Needed: 40 covers a year for the front of a spraying robot, over its liquid tank, to be taken off whenever the tank must come out, and to withstand rain, spray and hosing. With y forward from the machine's middle and z up from the soil, it fits between side walls at x = ±545, a cross tube whose front face is at y = 330 and top at z = 1,473, and a front frame tube whose face is at y = 1,278 and middle at z = 1,090; tank straps reach z = 1,415. Two 144 mm filler necks at x = ±155, y = 930 and a 264 mm hatch neck at x = 0, y = 490 rise to z = 1,436 and must stay reachable, and it carries a 0.7 kg radio receiver and its small antenna. M6 threads for its screws are at x = ±380, z = 1,453 in the cross tube and at x = ±350, z = 1,090 in the front tube. Two more in the front tube, at x = ±65 and the same height, hold a 1.3 kg safety scanner, whose bracket sits on the outside of the cover and is screwed on through it.

At 40 a year a mould would not pay, so the cover is one blank of 2 mm aluminium 5052-H32, laser cut, folded, welded at the two front corners and powder coated.

The lid lies at z = 1,422. Its underside clears the straps by 5 mm, and the necks stand 14 mm proud of it, so lids can be opened with the hood on. Holes of 160 and 280 mm leave 8 mm round each neck for a rubber collar.

Four folds stiffen the sheet and close the sides:

- a lip that rises 50 mm at the back and is screwed to the cross tube;
- a nose that drops to z = 1,045 and lies against the front tube;
- a 35 mm edge down each side, which deepens into a cheek near the nose.

The sides stand at x = ±543, so the hood drops in with 2 mm to spare. All its fixing holes are in the lip and the nose, reached from the front. The nose's two middle holes pass the safety scanner's screws, so the scanner comes off before the hood, and its field must be checked once it is back on. Two 76 × 26 mm slots near the nose give a grip for lifting.

CAD program (CadQuery, mm):

```python
"""Hood. Front cover over the tank, with the nose wall and its cheeks"""

from math import sqrt
import cadquery as cq

clear = {3: 3.4, 4: 4.5, 5: 5.5, 6: 6.6, 8: 9, 10: 11, 12: 13.5, 16: 17.5}  # ISO 273 medium
skin = 2
deck_z, hood_z, skirt_z = 1475, 1422, 1035
side_in = 545
body_end = 1030
step_y = 330
nose_y = 1280
safety_screws = 130
lid_x = 155
lid_y = 930
hand_hole_x, hand_hole_y, hand_hole = 470, 1200, (76, 26)
radio_spot = (-30, 780)
puck_spot = (10, 975)
frame_z = 1050
rail_tube = (60, 80, 3)
small_tube = (40, 40, 3)
bow_top = deck_z - skin
nose_screw_xs = (-350, -safety_screws / 2, safety_screws / 2, 350)
hood_screw_xs = (-380, 380)
collar_hole = 160
clean_y = 490
clean_collar = 280


def pair(dx, x=0, y=0):
    return [(x - dx / 2, y), (x + dx / 2, y)]


def bend(centre, x_dir, normal, length, both=False):
    """A quarter bend of the sheet about the normal through centre."""
    c = sqrt(0.5)
    return (
        cq.Workplane(cq.Plane(centre, x_dir, normal))
        .moveTo(r, 0)
        .lineTo(fold, 0)
        .threePointArc((fold * c, fold * c), (0, fold))
        .lineTo(0, r)
        .threePointArc((r * c, r * c), (r, 0))
        .close()
        .extrude(length, both=both)
    )


frame_mid = frame_z + rail_tube[1] / 2
hood_lip, hood_screw_z, radio_screws = 35, bow_top - small_tube[1] / 2, 160

h, z, low, top = side_in - 2, hood_z, skirt_z + 10, deck_z - 3
r = skin  # inside bend radius
fold = r + skin  # outside bend radius
corner = skin + 0.2  # setback of the open corners, to be welded
lip_y = step_y + skin + r
lip_h = h - 20

# lid
hood = cq.Workplane("XY", origin=(0, lip_y, z - skin)).box(
    2 * (h - fold), nose_y - fold - lip_y, skin, centered=(True, False, False)
)

# nose, folded down
nose = cq.Workplane("XY", origin=(0, nose_y - skin, low)).box(
    2 * (h - corner), skin, z - fold - low, centered=(True, False, False)
)
hood = hood.union(bend((0, nose_y - fold, z - fold), (0, 1, 0), (1, 0, 0), h - fold, both=True)).union(nose)

# lip, folded up
lip = cq.Workplane("XY", origin=(0, step_y, z + r)).box(
    2 * lip_h, skin, top - z - r, centered=(True, False, False)
)
hood = hood.union(bend((0, lip_y, z + r), (0, -1, 0), (1, 0, 0), lip_h, both=True)).union(lip)

# cheeks, folded down
edge = [
    (step_y + 20, z - fold),
    (step_y + 20, z - hood_lip),
    (body_end - 40, z - hood_lip),
    (body_end - 40, low),
    (nose_y - corner, low),
    (nose_y - corner, z - fold),
]
cheek = (
    cq.Workplane("YZ", origin=(h - skin, 0, 0))
    .polyline(edge)
    .close()
    .extrude(skin)
    .union(bend((h - fold, nose_y - fold, z - fold), (1, 0, 0), (0, -1, 0), nose_y - fold - step_y - 20))
)
hood = hood.union(cheek).union(cheek.mirror("YZ"))

# openings in the lid
radio_x, radio_y = radio_spot
window = cq.Sketch().rect(*hand_hole).vertices().fillet(hand_hole[1] / 2 - 1)
hood = (
    hood.copyWorkplane(cq.Workplane("XY", origin=(0, 0, z)))
    .pushPoints(pair(2 * lid_x, y=lid_y))
    .hole(collar_hole, skin)
    .pushPoints([(0, clean_y)])
    .hole(clean_collar, skin)
    .pushPoints([(radio_x, radio_y - radio_screws / 2), (radio_x, radio_y + radio_screws / 2)])
    .hole(clear[4], skin)
    .pushPoints([puck_spot])
    .hole(clear[6], skin)
    .pushPoints(pair(2 * hand_hole_x, y=hand_hole_y))
    .placeSketch(window)
    .cutBlind(-skin)
)

# screw holes in the nose and the lip
hood = (
    hood.copyWorkplane(cq.Workplane("XZ", origin=(0, nose_y - skin, frame_mid)))
    .pushPoints([(x, 0) for x in nose_screw_xs])
    .hole(clear[6], skin)
    .copyWorkplane(cq.Workplane("XZ", origin=(0, step_y, hood_screw_z)))
    .pushPoints([(x, 0) for x in hood_screw_xs])
    .hole(clear[6], skin)
)

result = hood
```
